- Cross-member under the floor of a one-person air shower. Seven lie side by side, 110 mm apart, and carry the floor from one side plinth to the other. No ground supports them.
- Datum: the lower edge of the base.
- Above: the flat underside of a floor pan, at 45.8 mm. The pan is 1.2 mm stainless 304.
- Ends: the pan's turned-down sides, 871.6 mm apart between their inner faces. They pass the load to the plinths. They can be drawn inward a little before the pan's corners are welded.
- Room: nothing may hang below the datum.
- Load: 150 kg on one heel, rounded up to 1500 N at any point, taken by one joist alone.
- Surroundings: indoors, under a floor wiped with 70% isopropanol.
- Number: 2100 a year, without special press tools.

With 1500 N at mid-span the moment is 1500 x 0.871 / 4 = 327 N m, and there are only 45.8 mm of height to carry it. I use all of that height, as a channel standing on edge.

It is laser cut and folded from 1.2 mm stainless 304, the same metal and gauge as the pan, so the two can be spot welded.

The long flanges are 25 mm wide. They bring the section modulus to about 1620 mm³ and the stress to 202 MPa, against a yield of roughly 210 MPa. That leaves only 4% to spare. With 15 mm flanges the modulus would be about 1100 mm³ and the stress 297 MPa, so the joist would bend for good.

Each end has a 15 mm flange that lies flat on the pan's side and gives the welds their lap. The joist is 871.4 mm long. That 0.2 mm of play lets it drop in, and the pan's sides are then drawn onto it.

The model, in OpenSCAD:

```openscad
// Floor joist. A channel, its web on z = 0. It is drawn lying: in the floor y points up,
// and the base's lower edge is at y = -22.9. Each end flange has two spot welds to the pan's side,
// where this laps the plinth; 1500 N on one end shear them with 40 MPa.

$fn = 96;

SHEET = 1.2;  // cabinets, base, roof and wall panels
RIM = 15;  // spot-weld flanges
TREAD_Z = 50;
TREAD_T = 3;
FLOOR_Z = TREAD_Z - TREAD_T;
CHANNEL_FLANGE = 25;
JOIST_PLAY = 0.2;  // the pan's sides are drawn onto the joists before its corners are welded
FRAME_W = 868;
SIDE_GAP = 3;
NOTCH_X = FRAME_W / 2 + SIDE_GAP;

// Quarter bend about [-c, c], from the floor up to the flange.
function bend(r, c) =
    let (n = $fn / 4)
    [for (i = [0 : n]) [-c + r * cos(-90 + 90 * i / n), c + r * sin(-90 + 90 * i / n)]];

// Section of a folded sheet: a strip of the floor and a flange of height h, its outside on x = 0.
// The bend's inside radius is one thickness.
module folded(h, t = SHEET) {
    inner = bend(t, 2 * t);
    polygon(concat(
        [[-3 * t, 0]],
        bend(2 * t, 2 * t),
        [[0, h], [-t, h]],
        [for (i = [len(inner) - 1 : -1 : 0]) inner[i]],
        [[-3 * t, t]]
    ));
}

module flange(length, h, t = SHEET) {
    rotate([90, 0, 0])
        linear_extrude(height = length, center = true)
            folded(h, t);
}

// A flat of w x h outside, with flanges folded up from its edges:
// side_h high along the x edges, end_h high along the y edges.
module pan(w, h, side_h, end_h, t = SHEET) {
    flat_w = w - 4 * t;
    flat_h = h - 4 * t;

    translate([-flat_w / 2, -flat_h / 2, 0])
        cube([flat_w, flat_h, t]);

    for (a = [0, 180]) {
        rotate([0, 0, a - 90])
            translate([h / 2, 0, 0])
                flange(flat_w, side_h, t);
        rotate([0, 0, a])
            translate([w / 2, 0, 0])
                flange(flat_h, end_h, t);
    }
}

module joist() {
    pan(2 * (NOTCH_X - SHEET) - JOIST_PLAY, FLOOR_Z - SHEET, CHANNEL_FLANGE, RIM);
}

joist();
```
